This plate closes the tail of a field rover and carries its three-point hitch. Heights are above ground, and sideways positions are from the centreline, left positive. It stands on a floor at 310 mm, against two upright tail plates at ±122.5 mm. It finishes a plastic deck cover 354 mm wide at 379 mm and 320 mm wide at 886 mm, with 34 mm top corners. At its foot two side skirts end against it, with their outer faces at ±170.5 mm. Behind it stand the lift shaft's ears at ±150 mm (axis at 865 mm, feet 120 mm high), the lower links' ears (525 mm), the top link's (775 mm) and a tow eye (380 mm). A lift cylinder 66 mm wide and 130 mm deep goes in from behind at -78 mm and swings there, around 660 mm. A 39 mm charging socket sits at (70, 620), and 22 mm fittings at (0, 620) and (70, 430). The cylinder pushes the shaft rearward with 4 kN. Forty a year, outdoors.

The lift shaft's ears stand 27.5 mm outside the tail plates, so their pull bends this plate. The cylinder is off centre, and the right ear takes about 3 kN of the 4 kN. Over its 120 mm foot, 3 kN x 27.5 mm gives 64 MPa on average in 8 mm plate, and more near the shaft. S355 keeps a reserve for a tool that snags.

The outline follows the deck cover, so the plate finishes the tail without a separate trim. The window is 72 x 176 mm with 8 mm corners: 3 mm of room on each side of the cylinder, and height for it to swing. The fittings get round holes of 40 and 22.5 mm.

All of this is one laser-cut contour. The edges of outline and window are broken by 0.4 mm on both sides, because hands reach there. The round holes stay sharp, as the fittings and their nuts cover them.

The part in CadQuery (millimetres):

```python
"""Stern plate."""

import cadquery as cq

EDGE_BREAK = 0.4  # on the cut edges that a hand meets; small pieces are tumbled instead
WALL = 5
LIP_Z = 379
DECK_HALF = 177
DECK_TOP_HALF = 160
DECK_Z = 886
DECK_ROUND = 34
BELLY_Z, BELLY_T = 307, 3
FLOOR_Z = BELLY_Z + BELLY_T
SKIRT_INSET = WALL + 1.5
STERN_T = 8
CRANK_X = -78
PANEL_HOLE = 22.5
CHARGE_SOCKET = (70, 620)
RELEASE_SOCKET = (0, 620)
ISOLATOR = (70, 430)


def stern_blank():
    """Seen from ahead: x is the sideways position, left positive, and y the height above ground."""
    low = DECK_HALF - SKIRT_INSET
    blank = (
        cq.Workplane("XY")
        .polyline([(-low, FLOOR_Z), (low, FLOOR_Z), (DECK_HALF, LIP_Z), (DECK_TOP_HALF, DECK_Z), (-DECK_TOP_HALF, DECK_Z), (-DECK_HALF, LIP_Z)])
        .close()
        .extrude(STERN_T)
        .edges("|Z")
        .edges(">Y")
        .fillet(DECK_ROUND)
    )
    window = (  # the cylinder goes in and works through it
        cq.Workplane("XY")
        .box(72, 176, STERN_T, centered=(True, True, False))
        .edges("|Z")
        .fillet(8)
        .translate((CRANK_X, 660, 0))
    )
    return blank.cut(window)


plate = (
    stern_blank()
    .faces("|Z")
    .edges()
    .chamfer(EDGE_BREAK)
    .faces(">Z")
    .workplane(origin=(0, 0, 0))
    .pushPoints([CHARGE_SOCKET])
    .hole(2 * 20)
    .faces(">Z")
    .workplane(origin=(0, 0, 0))
    .pushPoints([ISOLATOR, RELEASE_SOCKET])
    .hole(PANEL_HOLE)
)

result = plate
```
